- Joins a vacuum hose to the dust duct of a polishing head on a moving robot arm.
- Origin: centre of the duct's open end, x outward and level.
- Duct: plastic, 22 mm outside, 18 mm bore, pointing 17° upward. Its last 20 mm are free, with a bead 0.8 mm high about 5 mm from the end.
- Hose: standard 35 mm end, pushed in by hand, and should leave level.
- A cable plug lies above, underside at z 20.3, from x −2 to 17.
- The hose tugs and swings as the arm moves. Vacuum is about 0.2 bar, with abrasive dust.
- Fitted and removed without tools.
- 1,000 a year.

The cuff must grip two sizes, turn the flow by 17° and give when the hose swings. Rubber does all three without clamps. EPDM is moulded round two cores, one drawn out at each end.

The duct's side has a 20.8 mm bore, so it stretches nearly 6% over the 22 mm duct. A groove inside takes the bead, which holds against a tug. The wall on this side is 2.6 mm, thinning to 1.8 mm over the groove.

The hose's side is level, with its axis 1.2 mm below the origin. Its socket tapers from 35.2 mm at the mouth to 33.8, so a 35 mm end wedges tight over about 22 mm and then meets a shoulder. The outside is 40 mm across, which leaves about 1.3 mm to the cable plug with the hose in and at rest. Swung up by less than 10°, the cuff leans on the plug, so a swinging test must watch for wear there too.

Between the two the passage widens from 19 to 29 mm. How well the grip lasts under constant swinging needs a test.

CAD program (FreeCAD, mm):

```python
"""Hose cuff. The centre of the duct's open end is at (111.9, 0, -100.3) here; x points outward and z up."""

import FreeCAD as App
import Part
from FreeCAD import Vector

CUFF_STRETCH = 0.055
DUCT_RISE = 17
DUCT_LENGTH = 70
DUCT_R = (8, 11)
DUCT = App.Placement(Vector(45, 0, -120.8), App.Rotation(Vector(0, 1, 0), 90 - DUCT_RISE))
CUFF_X, CUFF_R, CUFF_Z, CUFF_NECK = (106, 124, 152), (17, 20), -101.5, 13
CUFF_GRIP, DUCT_BEAD, HOSE_R = 20, 0.8, (16.9, 17.6)  # length of its seat on the duct, the bead there, and the taper for a 35 mm hose end


def turned(points, at, rounds=()):
    """Revolves an outline of (radius, z) about the z of a place; rounds: (corner's number, radius)."""
    outline = Part.makePolygon([Vector(r, 0, z) for r, z in [*points, points[0]]])
    solid = Part.Face(outline).revolve(Vector(0, 0, 0), Vector(0, 0, 1), 360)
    for corner, radius in rounds:
        r, z = points[corner]
        edges = [e for e in solid.Edges if isinstance(e.Curve, Part.Circle)
                 and abs(e.Curve.Radius - r) < 1e-4 and abs(e.Curve.Center.z - z) < 1e-4]
        solid = solid.makeFillet(radius, edges)
    return solid.transformed(at.toMatrix())


def cuff_seat(r):
    """The duct's end, with a bead that is steep at its back."""
    return [(r, DUCT_LENGTH - CUFF_GRIP), (r, DUCT_LENGTH - 6), (r + DUCT_BEAD, DUCT_LENGTH - 5.5), (r + DUCT_BEAD, DUCT_LENGTH - 4), (r, DUCT_LENGTH - 1), (r, DUCT_LENGTH), (0, DUCT_LENGTH)]


def cuff_rooms(past):
    """The slanted socket, with a groove for the duct's bead, and the 35 mm socket for a vacuum hose."""
    axis = App.Placement(Vector(0, 0, CUFF_Z), App.Rotation(Vector(0, 1, 0), 90))
    _, step, end = CUFF_X
    bore, mouth = round(DUCT_R[1] * (1 - CUFF_STRETCH), 1), DUCT_LENGTH - CUFF_GRIP - past - 1
    inlet = turned([(0, mouth), (bore, mouth), *cuff_seat(bore)[1:]], DUCT)
    outlet = turned([(0, step - 18), (8, step - 18), (9.5, step - 12), (14.3, step - 8), (14.7, step + 0.5), (HOSE_R[0], step + 2.5), (HOSE_R[1], end),
                     (HOSE_R[1], end + past + 1), (0, end + past + 1)], axis)
    return inlet, outlet


def cuff_form():
    (start, step, end), (small, large) = CUFF_X, CUFF_R
    axis = App.Placement(Vector(0, 0, CUFF_Z), App.Rotation(Vector(0, 1, 0), 90))
    body = turned([(0, start), (small - 1, start), (small, step - 1), (large - 0.3, step + 1), (large, end), (0, end)], axis, rounds=[(1, 1), (3, 2), (4, 1)])
    neck = Part.makeCylinder(CUFF_NECK, CUFF_GRIP, Vector(0, 0, DUCT_LENGTH - CUFF_GRIP))
    return body.fuse(neck.transformed(DUCT.toMatrix())).removeSplitter()


part = cuff_form()
for room in cuff_rooms(0):
    part = part.cut(room)

result = part.removeSplitter()
Part.show(result)
```
